- Cross plate at the front of a camera crane's levelling nose. It holds the front bearing of a worm and takes the worm's forward thrust.
- Datum: worm axis at the plate's front face.
- Side cheeks: inner faces at x ±33 mm. Each sends three M4 × 20 screws into the plate's edge, 6 mm behind the front face and at heights −12, 35 and 80 mm. The cheeks are 12 mm thick and end 94 mm above the axis.
- Bearing: 7001 angular contact, 12 × 28 × 8 mm. Its rear face lies 12 mm behind the datum, and its outer ring pushes forward.
- Thrust: 2.5 kN rated, 3.6 kN at peak.
- A fabric bellows holds to the front by bonded hook-and-loop tape, and pulls off for greasing.
- Dry use; 12 a year.

The worm tries to push its bearing out through this plate. The plate is 12 mm thick and the seat 8 mm deep, so 4 mm remains in front as a shoulder, open to 22 mm. At peak thrust the shoulder shears at 3,600 / (π × 28 × 4) = 10 N/mm².

Between the cheeks the plate spans 66 mm. It stands 117 mm high, from 23 mm below the axis to the top of the cheeks. That reaches all six screws, ties the cheeks together and gives the bellows a flat face.

The peak thrust acts 34.3 mm below the middle of the six M4 screws, so they don't share it evenly. The squares of their distances from that middle add up to 8,465 mm², and each of the lowest pair, 46.3 mm from it, carries 3.6 / 6 + 3.6 × 34.3 × 46.3 / 8,465 = 1.28 kN. On the thread's 8.78 mm² that is 146 N/mm² in shear; even a stainless screw of class 70 yields only near 260. Their threads start at the edges and end clear of the bearing seat.

So plain a shape is sawn from 12 mm 6061 flat bar. Neither 66 nor 117 mm is a stock width, so the four edges are milled to size; the two sides set the gap between the cheeks. One boring makes the seat and its lead-in from behind, and the edges are tapped. Anodising protects it.

CAD program (OpenSCAD, mm):

```openscad
// Nose front plate. The origin lies on its front face, 20 mm below the worm axis; y runs to the rear and z up.

$fn = 96;
eps = 0.01;

PITCH = 0.7;                // M4
BEARING = [12, 28, 8];      // 7001: bore, outside diameter, width
LEVEL_AT = [70, -135];
NOSE_CHEEK_X = [33, 45];
NOSE_TOP = 114;
WORM_MODULE = 2.5;
WORM_D = 40;
SECTOR_TEETH = 108;
WORM_Z = LEVEL_AT[1] + (WORM_MODULE * SECTOR_TEETH + WORM_D) / 2;
FRONT_PLATE_Y = [0, 12];

NOSE_INSIDE = NOSE_CHEEK_X[0];

// Cap plate screws: ISO10642 M4x20
screw_d = 4;
screw_length = 20;
grip = NOSE_CHEEK_X[1] - NOSE_INSIDE;
screw_z = [8, 55, 100];
thread_depth = ceil(screw_length - grip + 1.5 * PITCH);

y = FRONT_PLATE_Y;
z = [-3, NOSE_TOP];
hole = 22;


// A hole that sinks from the origin along -z.
module hole(d, depth, lead_in = 0) {
    translate([0, 0, -depth])
        cylinder(d = d, h = depth + eps);
    if (lead_in > 0)
        translate([0, 0, -lead_in])
            cylinder(r1 = d / 2, r2 = d / 2 + lead_in + eps, h = lead_in + eps);
}

// A tapped hole, and the core hole that runs on under the thread.
module thread(d, depth) {
    hole(d, depth);
    hole(d - PITCH, depth + ceil(2.5 * PITCH));
}


difference() {
    translate([-NOSE_INSIDE, y[0], z[0]])
        cube([2 * NOSE_INSIDE, y[1] - y[0], z[1] - z[0]]);

    // Worm shaft hole and bearing seat, from the rear face
    translate([0, y[1], WORM_Z])
        rotate([-90, 0, 0]) {
            hole(hole, y[1] - y[0] + eps);
            hole(BEARING[1], BEARING[2], lead_in = 0.5);
        }

    // Threads for the cheek screws, in both sides
    for (side = [-1, 1], sz = screw_z)
        translate([side * NOSE_INSIDE, (y[0] + y[1]) / 2, sz])
            rotate([0, side * 90, 0])
                thread(screw_d, thread_depth);
}
```
